On an inspection drone a hinged boom swings up and down between two upright strips, which guide it and end its travel; design one strip. It stands against the end of a block with M4 threads at y ±7 and 3 mm dowels at y ±15, all at the datum's height, with y rearward; the hinge is 416 mm behind the datum and 142 above it, and a 7 mm roller on the boom, 432 mm from the hinge, must move only between 3 and 18 degrees above level. The strip rises through a 54 × 4 mm slot in a plate 10 mm above the datum and must not rest on the plate 10 mm below it. The boom's weight puts 7 N on the pair, outdoors, and 60 strips are needed a year.

A flat profile with one accurate curve is laser work, so the slat is cut from 3 mm 6061-T6, which passes the 4 mm slot in the plate. Anodising protects it outdoors.

The curved slot is struck from the hinge at 432 mm. It is 9 mm wide, which leaves the roller 1 mm each way, and its two ends are the stops. Between them the roller's centre moves from 15 mm ahead of the strip's middle to 5 mm behind it. That sweep sets the 50 mm width: about 5 mm of metal remains in front of the slot at its lower end.

The slat must stand true for the roller to run freely, so the dowels place it. The front one fits a reamed hole, and the rear one a milled 3 × 4 mm slot that allows for their spacing. The foot ends 8 mm below the dowels, 2 mm clear of the lower plate.

CAD program (FreeCAD, mm):

```python
"""Slat. Its curved slot is struck from the hinge; the slot's ends are the boom's stops.

It lies flat, with the brief's datum at the origin: x runs rearward, as the brief's y does, and y is up.
"""

import math
import FreeCAD as App
import Part
from FreeCAD import Vector

STRIP = 3  # thickness of the aluminium
M4_CLEAR = 4.5
DOWEL_D = 3
ARM_Z = 278
BLOCK_SIDE_SCREWS, BLOCK_DOWELS = (-7, 7), (-15, 15)  # the dowels set the slat upright
DOWEL_SLOT = 4  # length of a strip's rear dowel seat: it takes up 0.5 each way of the dowels' distance
LEG_Y = (-160, 150)
HINGE_Y = 256
HINGE_Z = 420
BOOM_REST = 3
BOOM_LIFT = 15
SLAT_W, SLAT_TOP, SLOT_R, SLOT_W = 50, 569, 432, 9  # the slot leaves its roller 1 each way
SLAT_FOOT = 8  # below its dowels: it stands clear of the lower plate, so that the dowels alone place it
PIN_BUSH = (5, 7, 5, 11, 0.04, 0.08)  # bore, outside, length, flange, oversize, play of the bush that is the roller
SLAT_Y = LEG_Y[0]


def polar(centre, r, angle):
    """The point at a radius and an angle in degrees about a centre."""
    a = math.radians(angle)
    return centre + Vector(r * math.cos(a), r * math.sin(a), 0)


def line(a, b):
    return Part.LineSegment(a, b).toShape()


def arc(centre, r, start, end):
    """An arc about a centre, from one angle to another."""
    return Part.Arc(
        polar(centre, r, start), polar(centre, r, (start + end) / 2), polar(centre, r, end)
    ).toShape()


def plate(edges):
    """A closed profile, as thick as the strip."""
    return Part.Face(Part.Wire(edges)).extrude(Vector(0, 0, STRIP))


def through(places, d):
    """Cutters for holes right through the strip, one at each place."""
    return [Part.makeCylinder(d / 2, STRIP, Vector(x, y, 0)) for x, y in places]


def dowel_seats(y):
    """In an upright strip: a round hole places it, and a slot in line with that hole stops its turn."""
    front, rear = BLOCK_DOWELS
    r = DOWEL_D / 2
    half = (DOWEL_SLOT - DOWEL_D) / 2
    slot = plate([
        line(Vector(rear - half, y - r, 0), Vector(rear + half, y - r, 0)),
        arc(Vector(rear + half, y, 0), r, -90, 90),
        line(Vector(rear + half, y + r, 0), Vector(rear - half, y + r, 0)),
        arc(Vector(rear - half, y, 0), r, 90, 270),
    ])
    return through([(front, y)], DOWEL_D) + [slot]


def curved_slot(centre, r, start, end, width):
    """A slot along an arc, with round ends centred on the arc's ends."""
    w = width / 2
    return plate([
        arc(centre, r + w, start, end),
        arc(polar(centre, r, end), w, end, end + 180),
        arc(centre, r - w, end, start),
        arc(polar(centre, r, start), w, start + 180, start + 360),
    ])


top = SLAT_TOP - ARM_Z - SLAT_W / 2
play = math.degrees((SLOT_W - PIN_BUSH[1]) / 2 / SLOT_R)

side = SLAT_W / 2
corner = 2  # radius of the foot's corners
slat = plate([
    line(Vector(-side + corner, -SLAT_FOOT, 0), Vector(side - corner, -SLAT_FOOT, 0)),
    arc(Vector(side - corner, -SLAT_FOOT + corner, 0), corner, -90, 0),
    line(Vector(side, -SLAT_FOOT + corner, 0), Vector(side, top, 0)),
    arc(Vector(0, top, 0), side, 0, 180),
    line(Vector(-side, top, 0), Vector(-side, -SLAT_FOOT + corner, 0)),
    arc(Vector(-side + corner, -SLAT_FOOT + corner, 0), corner, 180, 270),
])

hinge = Vector(HINGE_Y - SLAT_Y, HINGE_Z - ARM_Z, 0)
way = curved_slot(hinge, SLOT_R, 180 - BOOM_REST - BOOM_LIFT + play, 180 - BOOM_REST - play, SLOT_W)

cutters = [way]
cutters += through([(x, 0) for x in BLOCK_SIDE_SCREWS], M4_CLEAR)
cutters += dowel_seats(0)

result = slat.cut(cutters)
Part.show(result)
```
